- Keeps grease in a ball bearing and dirt out, but lets surplus grease escape when someone overfills it with a gun.
- Datum: inner face of a steel carrier washer, heights positive outward. The washer is 0.4 mm thick with a 35.2 mm bore, flat out to 40.5 mm, phosphated for bonding.
- Rubs on a ground steel ring, 29.6 mm across, at up to 4,900 rpm (7.6 m/s).
- A turning steel flinger lies 2.4 mm above the datum; a turning cage comes within 0.4 mm below it, play included.
- Lithium grease, dust, some splashed water, −20 to 100 °C.
- Friction should stay low, because it heats the bearing.
- 400,000 pieces a year.

Grease, 100 °C and 7.6 m/s are within ordinary nitrile rubber's range, though the heat is near its upper end, so nothing dearer is needed. It is compression moulded straight onto the carrier, which saves a joint.

The lip leans outward. Pressure from inside lifts it and surplus grease leaves; an inward lip would be pressed harder onto the ring. Its free bore is 29.3 mm, so the ring bends it by 0.15 mm on the radius. The lip is nearly 3 mm long from the carrier's edge and for most of that only 0.65 to 0.9 mm thick, so that small bend gives a light push. I estimate 4 N, and relief from 0.2 bar, both to be tested.

The rubber wraps the carrier's bore edge and covers its outer face, 0.8 mm thick, out to 38.8 mm, for bonding area. The lip's crest is 1.65 mm above the datum, 0.75 mm clear of the flinger.

CAD program (OpenSCAD, mm):

```openscad
// Seal. A slim lip, bonded to the carrier's inner edge. It leans outward, presses with 4 N and lets old grease out from 0.2 bar.

$fn = 240;

land_r = 14.8;
lip_root = 16.6;
lip_z = 1.1;
lip_squeeze = 0.15;
crest_r = 15;
crest_z = 1.65;
rubber_out = 19.4;
rubber_t = 0.8;
carrier_in = 17.6;
carrier_t = 0.4;

top = carrier_t + rubber_t;
neck = [lip_root + 0.15, rubber_t + 0.1];
neck_fillet = 0.5;

// Arc of radius r in the hollow corner p, from the side towards a to the side towards b
function hollow_arc(a, p, b, r, steps = 16) =
    let (
        angle_a = atan2(a[1] - p[1], a[0] - p[0]),
        angle_b = atan2(b[1] - p[1], b[0] - p[0]),
        middle = (angle_a + angle_b) / 2,
        reach = r / sin((angle_b - angle_a) / 2),
        centre = p + reach * [cos(middle), sin(middle)],
        start = angle_a - 90,
        end = angle_b - 270
    )
    [for (i = [0 : steps])
        let (angle = start + (end - start) * i / steps)
        centre + r * [cos(angle), sin(angle)]];

module section() {
    shoulder = [carrier_in - 0.3, top];
    crest = [crest_r, crest_z];

    polygon(concat(
        [
            [lip_root, 0],
            [carrier_in, 0],
            [carrier_in, carrier_t],
            [rubber_out, carrier_t],
            [rubber_out - 0.1, top],
            shoulder
        ],
        hollow_arc(shoulder, neck, crest, neck_fillet),
        [
            crest,
            [land_r - lip_squeeze, lip_z]
        ]
    ));
}

module seal() {
    rotate_extrude() section();
}

seal();
```
